- Keeps neighbouring rollers apart in a crossed roller bearing; one sits between each pair, 38 in a closed circle.
- Rollers: hardened and ground steel, 6 mm diameter, 5.8 mm long. The axes of two neighbours cross at 90° and come within 7.08 mm of each other; take the midpoint as datum.
- Track: 6 mm square in section, its sides parallel to the roller axes, curved on an 86 mm circle.
- The rollers turn in contact with it at about 0.06 m/s. It carries only their push along the track, never the bearing load.
- Lives in grease, and the full circle must still run free when warm.
- 228,000 a year.

At 228,000 a year this has to be moulded, and PA6 slides on ground steel in grease without marking it.

Two round seats, one on each side and at right angles, follow the crossed rollers. They are 6.2 mm in diameter for a 6 mm roller, so contact stays in the middle of the seat. The web between them decides the fit: the rollers leave 7.08 - 6 = 1.08 mm, and I make it 1.05 mm. Over 38 places that adds up to about 1 mm of free play, which lets the nylon swell and warm without jamming the bearing.

The body is 5 mm square with 0.5 mm corner rounds, about 1 mm smaller than the track, to allow for the curve. It is 3 mm long, so each seat opens 4.5 mm wide and wraps the roller enough to stay square to it. Both seats widen outward, so the mould parts in the web and needs no slides. The gate is at the edge, off the seats.

The part in CadQuery (millimetres):

```python
"""Spacer. z runs along the track; its two seats cross as the rollers do."""

import cadquery as cq

EDGE = 0.5  # radius of the corner rounds
SPACER_SIDE = 5
SPACER_LENGTH = 3
SPACER_SEAT_D = 6.2
SPACER_WEB = 1.05  # leaves 1 mm of play round the whole track, half of it for the nylon to swell and warm

reach = (SPACER_SEAT_D + SPACER_WEB) / 2
seat_y = cq.Workplane("XZ").center(0, reach).circle(SPACER_SEAT_D / 2).extrude(SPACER_SIDE, both=True)
seat_x = cq.Workplane("YZ").center(0, -reach).circle(SPACER_SEAT_D / 2).extrude(SPACER_SIDE, both=True)

spacer = (
    cq.Workplane("XY")
    .box(SPACER_SIDE, SPACER_SIDE, SPACER_LENGTH)
    .edges("|Z")
    .fillet(EDGE)
    .cut(seat_y)
    .cut(seat_x)
)

result = spacer
```
